Where a 40 mm cable conduit crosses the elbow of a robot, a sheet-metal saddle holds it down on a raised pad of the casting. The pad is 82 × 34 mm, painted but not machined, with two M4 threads 62 mm apart. The saddle's feet are 2 mm thick, 16 mm wide and 76 mm long overall, and its screws are M4 × 10. A flat seat is wanted between pad and conduit, in dust and splashed water. Each of the 300 robots built in a year needs one.

A raw cast face is neither flat nor smooth, and milling one small slanting pad would take a set-up of its own. A laser-cut plate of mild steel, powder-coated, gives the conduit a flat seat instead.

It covers the whole pad, 82 × 34 mm with 6 mm corners, so the conduit rests on 34 mm of its length and not only on the 16 mm under the saddle. Two 4.5 mm holes take the saddle's own screws, and nothing else fastens it.

The thickness is 2 mm. After the saddle's foot and the plate, the M4 × 10 screws keep 6 mm of thread in the iron, one and a half diameters. A 4 mm plate would leave only 4 mm.

The model, in OpenSCAD:

```openscad
// Saddle plate.

$fn = 96;

CLEARANCE = 4.5; // M4
SADDLE_HOLES = 62;
SADDLE_PLATE = [82, 34, 2]; // under the saddle on the elbow
CORNER_RADIUS = 6;
eps = 0.01;

module oblong(length, width, radius) {
    offset(r = radius)
        square([length - 2 * radius, width - 2 * radius], center = true);
}

difference() {
    linear_extrude(SADDLE_PLATE[2])
        oblong(SADDLE_PLATE[0], SADDLE_PLATE[1], CORNER_RADIUS);

    for (x = [-SADDLE_HOLES / 2, SADDLE_HOLES / 2])
        translate([x, 0, -eps])
            cylinder(d = CLEARANCE, h = SADDLE_PLATE[2] + 2 * eps);
}
```
